This is the body of a hand-tightened centering vise, at most 140 mm wide, needed 800 times a year for work in coolant and chips. Heights count from its underside: two jaws, each 46 mm long, slide with their soles at 57 mm and their front faces 0 to 134.5 mm from the middle; each has a guide 65.96 mm wide, ribs 80 mm across between 32.5 and 44.98 mm, with 0.8 mm chamfers on their upper outer edges, that lift with about 20 kN each, a nut reaching down to 24 mm, and spring balls at 38 mm that stand 1.6 mm out of the ribs and run pressed in to 1 mm. A bearing foot, 55.99 mm along the travel by 41.7 mm with R9 corners, sits centrally at 12 mm on two M8 countersunk screws 38 mm apart along the travel, and four studs on a 96 mm square enter from below with spigots 15.99 mm across and 5.5 mm long and M10 pins reaching 19.5 mm.

The ribs' lift decides this part. It bends two rails, which I make 12 mm thick with R1.5 roots, in 16MnCr5, milled from flat bar and case-hardened so that the sliding faces last too.

- **Length:** 360 mm supports nearly the whole jaw at the end of its travel, where its tail is 134.5 + 46 = 180.5 mm from the middle.
- **Guides:** the channel is 66 mm wide, for 0.04 mm of play. The grooves are 82 mm across and 13 mm high, which leaves 0.02 mm over the ribs and 1 mm beside them for the balls. Over the last 20 mm they widen at ball height by up to 1 mm a side, so the balls enter freely. They are open at both ends for a T-slot cutter.
- **Centre pocket:** 56 mm long, for 0.01 mm of play along the travel. Its R8 corners clear the foot's R9.
- **Stud seats:** 16 H6, 6 mm deep, so each stud's shoulder meets the underside first.
- **Drainage:** a 41 x 16 mm window in each side breaks through the 18 mm floor.

CAD program (FreeCAD, mm):

```python
"""Base."""

import math
import FreeCAD as App
import Part
from FreeCAD import Vector

BASE_L, BASE_W, BASE_H = 360, 125, 57
BASE_CORNER, TOP_EDGE, EDGE = 10, 1, 0.5
CHANNEL_W, FLOOR_W, FLOOR_Z, FLOOR_R = 66, 64, 18, 4
RAIL_T, RAIL_EDGE = 12, 1.5
MOUTH = 1  # chamfer round both ends of the channel, which leads the jaws in
GROOVE_H, GROOVE_SPAN = 13, 82
GROOVE_TOP = BASE_H - RAIL_T
RAIL_R = 1.5  # roots under the rails, which hold the jaws down
RAMP_L, RAMP_H, RAMP_DEPTH = 20, 6, 1  # lead-in for the plungers, flat instead of conical
NOTCH_L, NOTCH = 26, 4
NOTCH_R = 1.5  # the notch ends keep the ball mill's radius instead of a square corner
WINDOW_L, WINDOW_H, WINDOW_Z = 41, 16, 12
WINDOW_DEPTH = 38  # breaks through the channel's floor and drains it
POCKET_L, POCKET_W, POCKET_R, POCKET_Z = 56, 42, 8, WINDOW_Z  # locates the bearing foot along the travel, with 0.3 of play across
SCALE_END, SCALE_STEP, SCALE_TOP = 160, 5, 55
LONG_TICK, SHORT_TICK, TICK_W, TICK_ANGLE = 4.5, 2, 0.5, 60
STUD_GRID = 96
SEAT_D, SEAT_DEPTH, SEAT_EDGE = 16, 6, 0.7  # 16 H6
PIN_D = 10
PIN_CORE = 8.5
SEAT_TAP = 22
SEAT_DRILL = 28
AXIS_Z = 38
FLANGE_SCREWS = [(-19, 0), (19, 0)]
CSK_HEAD = 17.92
CSK_HOLE = 9
CSK_SUNK = 0.5
STUDS = [(i * STUD_GRID / 2, j * STUD_GRID / 2) for j in (-1, 1) for i in (-1, 1)]
ORIGIN, X, Z = Vector(0, 0, 0), Vector(1, 0, 0), Vector(0, 0, 1)


def vee_depth(angle):
    return TICK_W / 2 / math.tan(math.radians(angle / 2))


def slot(length, width, z=0):
    """A slot's outline along x, its length between the arc centres."""
    a, r = length / 2, width / 2
    return Part.Wire([
        Part.makeLine(Vector(-a, -r, z), Vector(a, -r, z)),
        Part.Arc(Vector(a, -r, z), Vector(a + r, 0, z), Vector(a, r, z)).toShape(),
        Part.makeLine(Vector(a, r, z), Vector(-a, r, z)),
        Part.Arc(Vector(-a, r, z), Vector(-a - r, 0, z), Vector(-a, -r, z)).toShape(),
    ])


def tick(length, angle):
    """An engraved vee along x, under z = 0."""
    depth = 0.9 * vee_depth(angle)
    bottom_w = TICK_W - 2 * depth * math.tan(math.radians(angle / 2))
    return Part.makeLoft([slot(length, bottom_w, -depth), slot(length, TICK_W)], True, True)


def channel(x, grow=0):
    """Outline of the channel and guide grooves at x, offset outwards by grow."""
    floor, groove, rail = FLOOR_W / 2 + grow, GROOVE_SPAN / 2 + grow, CHANNEL_W / 2 + grow
    bottom, ledge = FLOOR_Z - grow, GROOVE_TOP - GROOVE_H - grow
    top, high = GROOVE_TOP + grow, BASE_H + RAIL_T + grow
    r, q = FLOOR_R + grow, RAIL_R + grow
    m = 1 - math.sqrt(0.5)
    right = [
        [(floor - r, bottom), (floor - m * r, bottom + m * r), (floor, bottom + r)],
        [(floor, bottom + r), (floor, ledge)],
        [(floor, ledge), (groove, ledge)],
        [(groove, ledge), (groove, top - q)],
        [(groove, top - q), (groove - m * q, top - m * q), (groove - q, top)],
        [(groove - q, top), (rail, top)],
        [(rail, top), (rail, high)],
    ]
    left = [[(-y, z) for y, z in reversed(part)] for part in reversed(right)]
    outline = right + [[(rail, high), (-rail, high)]] + left + [[(r - floor, bottom), (floor - r, bottom)]]
    edges = []
    for part in outline:
        points = [Vector(x, y, z) for y, z in part]
        edges.append(Part.Arc(*points).toShape() if len(points) == 3 else Part.makeLine(*points))
    return Part.Wire(edges)


def prism(points, direction):
    return Part.Face(Part.makePolygon(points + points[:1])).extrude(direction)


def turned(profile):
    """A tool turned about z from (radius, z) points."""
    points = [Vector(r, 0, z) for r, z in profile]
    return Part.Face(Part.makePolygon(points + points[:1])).revolve(ORIGIN, Z, 360)


def both(shape):
    """The shape and its copy half a turn about z."""
    return [shape, shape.rotated(ORIGIN, Z, 180)]


def on_sides(shape, x, z):
    """The shape set from XY onto both long sides."""
    return both(shape.rotated(ORIGIN, X, 90).translated(Vector(x, -BASE_W / 2, z)))


long_tick, short_tick = tick(LONG_TICK, TICK_ANGLE), tick(SHORT_TICK, TICK_ANGLE)

notch = Part.makeBox(NOTCH_L, 2 * NOTCH, 2 * NOTCH, Vector(-NOTCH_L / 2, -NOTCH, 0))
notch = notch.makeFillet(NOTCH_R, [
    e for e in notch.Edges
    if abs(e.CenterOfMass.z) < 0.01 and abs(abs(e.CenterOfMass.x) - NOTCH_L / 2) < 0.01
])

x, y, c = BASE_L / 2, BASE_W / 2, BASE_CORNER
plan = [
    Vector(-x + c, -y, 0), Vector(x - c, -y, 0), Vector(x, -y + c, 0), Vector(x, y - c, 0),
    Vector(x - c, y, 0), Vector(-x + c, y, 0), Vector(-x, y - c, 0), Vector(-x, -y + c, 0),
]
base = prism(plan, Vector(0, 0, BASE_H))
base = base.makeChamfer(TOP_EDGE, [e for e in base.Edges if e.CenterOfMass.z > BASE_H - 0.01])
base = base.makeChamfer(EDGE, [e for e in base.Edges if e.CenterOfMass.z < 0.01])

# channel and guide grooves, their mouths, and the chamfers of rails and ledges
base = base.cut(Part.Face(channel(-BASE_L / 2)).extrude(Vector(BASE_L, 0, 0)))
mouth = Part.makeLoft([channel(BASE_L / 2 - MOUTH), channel(BASE_L / 2, MOUTH)], True, True)
base = base.cut(both(mouth))
chamfers = []
for width, z, size in ((CHANNEL_W, BASE_H, RAIL_EDGE), (FLOOR_W, GROOVE_TOP - GROOVE_H, EDGE)):
    for y in (-width / 2, width / 2):
        diamond = [(y + size, z), (y, z + size), (y - size, z), (y, z - size)]
        chamfers.append(prism([Vector(-BASE_L / 2, a, b) for a, b in diamond], Vector(BASE_L, 0, 0)))
base = base.cut(chamfers)
x, y, z = BASE_L / 2, GROOVE_SPAN / 2, AXIS_Z - RAMP_H / 2
ramp = prism([
    Vector(x - RAMP_L, -y, z), Vector(x, -y - RAMP_DEPTH, z),
    Vector(x, y + RAMP_DEPTH, z), Vector(x - RAMP_L, y, z),
], Vector(0, 0, RAMP_H))
base = base.cut(both(ramp))
notch = notch.rotated(ORIGIN, X, 45).translated(Vector(0, (CHANNEL_W + NOTCH) / 2, BASE_H - NOTCH / 2))
base = base.cut(both(notch))

# centre pocket and chip windows
pocket = Part.makeBox(POCKET_L, POCKET_W, FLOOR_Z - POCKET_Z, Vector(-POCKET_L / 2, -POCKET_W / 2, POCKET_Z))
pocket = pocket.makeFillet(POCKET_R, [e for e in pocket.Edges if e.BoundBox.ZLength > 1])
base = base.cut(pocket)
window = Part.Face(slot(WINDOW_L - WINDOW_H, WINDOW_H)).extrude(Vector(0, 0, -WINDOW_DEPTH))
base = base.cut(on_sides(window, 0, WINDOW_Z))

# stud seats and countersinks, from below
seat = turned([
    (0, 0), (SEAT_D / 2 + SEAT_EDGE, 0), (SEAT_D / 2, SEAT_EDGE), (SEAT_D / 2, SEAT_DEPTH),
    (PIN_D / 2, SEAT_DEPTH), (PIN_D / 2, SEAT_TAP), (PIN_CORE / 2, SEAT_TAP),
    (PIN_CORE / 2, SEAT_DRILL), (0, SEAT_DRILL),
])
csk_r = CSK_HEAD / 2 + CSK_SUNK
countersink = turned([
    (0, 0), (csk_r, 0), (CSK_HOLE / 2, csk_r - CSK_HOLE / 2), (CSK_HOLE / 2, POCKET_Z), (0, POCKET_Z),
])
base = base.cut([seat.translated(Vector(x, y, 0)) for x, y in STUDS])
base = base.cut([countersink.translated(Vector(x, y, 0)) for x, y in FLANGE_SCREWS])
base = base.removeSplitter()

# the scale
tens = SCALE_END // SCALE_STEP
ticks = []
for vee, length, count in ((long_tick, LONG_TICK, tens + 1), (short_tick, SHORT_TICK, tens)):
    upright = vee.rotated(ORIGIN, Z, 90)
    for i in range(count):
        ticks += on_sides(upright, (i - (count - 1) / 2) * 2 * SCALE_STEP, SCALE_TOP - length / 2)
base = base.cut(ticks)

result = base
Part.show(result)
```
